The electrics of a test vehicle stand on a raised deck, of which two a year are built. The datum is the centre of a 35 mm cable entry on the vehicle's midline, with x toward the tail. Four 12 mm posts with M5 threads stand at x -313 and 18, y ±190 mm. Units with M4 threads underneath need pairs of screws at x -215, y -120 and -80; x -272, y -120 and -60; x -85, y -145 and -75; x -95, y 57 and 127; x -280, y 67 and 103; x -8, y 150 and 170; x -115, y 156 and 184. A circuit board needs M3 at x -195 and -105, y -48 and 32, and a 16 mm push button fits at (-270, -178). The load is 150 N, electrics and a leaning hand together.

Many holes in one flat face suit a laser, and a press brake supplies the stiffness, so the deck is 1.5 mm 5052-H32, an alloy that folds well. It measures 355 x 400 mm, which puts the posts 12 and 10 mm inside the edges.

A flat 1.5 mm sheet would flop between posts 380 mm apart. A 15 mm skirt is folded down on all four sides, with open corners so that nothing has to be welded. If the two edges across the vehicle carry 150 N spread evenly, each sees 75 x 380 / 8 = 3.6 N m, or 63 MPa in the skirt alone, a third of the alloy's yield. All of it on the middle of one edge brings four times that and needs the top sheet's help, so it is to be tested.

The skirt points down, so the top stays open for wiring. Holes are 5.5 mm for the posts, 4.5 for the units, 3.4 for the board and 16.2 for the button.

The part in FreeCAD (millimetres):

```python
"""Deck."""

import math

import FreeCAD as App
import Part
from FreeCAD import Vector

PROFILE = 20
CLEAR = {3: 3.4, 4: 4.5, 5: 5.5, 6: 6.6}
FRAME_W = 400
RAIL_Y = (FRAME_W - PROFILE) / 2
MOTOR_GROMMET = (35, 8, 39, 2.5)
RISER_AT = (0, 0)  # where the motor cables rise through floor and deck
SHEET_T = 1.5  # the inside bend radius is one thickness
POST_INSET = 12
DECK_X = (-325, 30)
SKIRT = 15
RELIEF = 1
DECK_POSTS = [(x, y) for x in (DECK_X[0] + POST_INSET, DECK_X[1] - POST_INSET) for y in (-RAIL_Y, RAIL_Y)]
PANEL_HOLE = 16.2
CONTACTOR_AT = (-215, -100)
CONTACTOR_PITCH = 40
FUSE_BLOCK_AT = (-272, -90)
FUSE_BLOCK_PITCH = 60
WHEEL_DRIVER_AT = [(-85, -110), (-95, 92)]
WHEEL_DRIVER_PITCH = 70
LIFT_DRIVER_AT = (-280, 85)
LIFT_DRIVER_PITCH = 36
RADIO_AT = (-8, 160)
RADIO_PITCH = 20
RELAY_AT = (-115, 170)
RELAY_PITCH = 28
RESET_AT = (-270, -178)
BOARD_AT = (-150, -8)
BOARD_HOLES = [(x, y) for x in (-45, 45) for y in (-40, 40)]


def fixings(place, pitch):
    return [(place[0], place[1] + way * pitch / 2) for way in (-1, 1)]


DECK_UNIT_HOLES = [hole for unit in ((CONTACTOR_AT, CONTACTOR_PITCH), (FUSE_BLOCK_AT, FUSE_BLOCK_PITCH), *[(place, WHEEL_DRIVER_PITCH) for place in WHEEL_DRIVER_AT],
                                     (LIFT_DRIVER_AT, LIFT_DRIVER_PITCH), (RADIO_AT, RADIO_PITCH), (RELAY_AT, RELAY_PITCH)) for hole in fixings(*unit)]
STANDOFFS = [(BOARD_AT[0] + x, BOARD_AT[1] + y) for x, y in BOARD_HOLES]


def bore(d, depth, place):
    return Part.makeCylinder(d / 2, depth, Vector(place[0], place[1], -depth))


def channel(width, height, t, length):
    """Sheet along y, centred on the origin, with two legs folded down over an inside radius of one thickness."""
    y = -length / 2
    a = width / 2
    c = a - 2 * t  # centre of the bends, 2 * t below the top

    def line(x1, z1, x2, z2):
        return Part.LineSegment(Vector(x1, y, z1), Vector(x2, y, z2)).toShape()

    def bend(side, r):
        k = r * math.sqrt(0.5)
        return Part.Arc(Vector(side * (c + r), y, -2 * t),
                        Vector(side * (c + k), y, -2 * t + k),
                        Vector(side * c, y, -2 * t + r)).toShape()

    section = Part.Wire([
        line(-a, -height, -a, -2 * t),
        bend(-1, 2 * t),
        line(-c, 0, c, 0),
        bend(1, 2 * t),
        line(a, -2 * t, a, -height),
        line(a, -height, a - t, -height),
        line(a - t, -height, a - t, -2 * t),
        bend(1, t),
        line(c, -t, -c, -t),
        bend(-1, t),
        line(-a + t, -2 * t, -a + t, -height),
        line(-a + t, -height, -a, -height),
    ])
    return Part.Face(section).extrude(Vector(0, length, 0))


def fold_length(size, t):
    """Length of a flange that stops short of the two folds across its ends."""
    return size - 4 * t - 2 * RELIEF


DECK_HOLES = {CLEAR[5]: DECK_POSTS, CLEAR[4]: DECK_UNIT_HOLES, CLEAR[3]: STANDOFFS, MOTOR_GROMMET[0]: [RISER_AT], PANEL_HOLE: [RESET_AT]}

middle, length = Vector(sum(DECK_X) / 2, 0, 0), DECK_X[1] - DECK_X[0]
ends = channel(length, SKIRT, SHEET_T, fold_length(FRAME_W, SHEET_T))
sides = channel(FRAME_W, SKIRT, SHEET_T, fold_length(length, SHEET_T)).rotated(Vector(0, 0, 0), Vector(0, 0, 1), 90)
table = ends.fuse(sides).removeSplitter().translated(middle)
table = table.cut([bore(d, SHEET_T, place) for d, places in DECK_HOLES.items() for place in places])

result = table.removeSplitter()
Part.show(result)
```
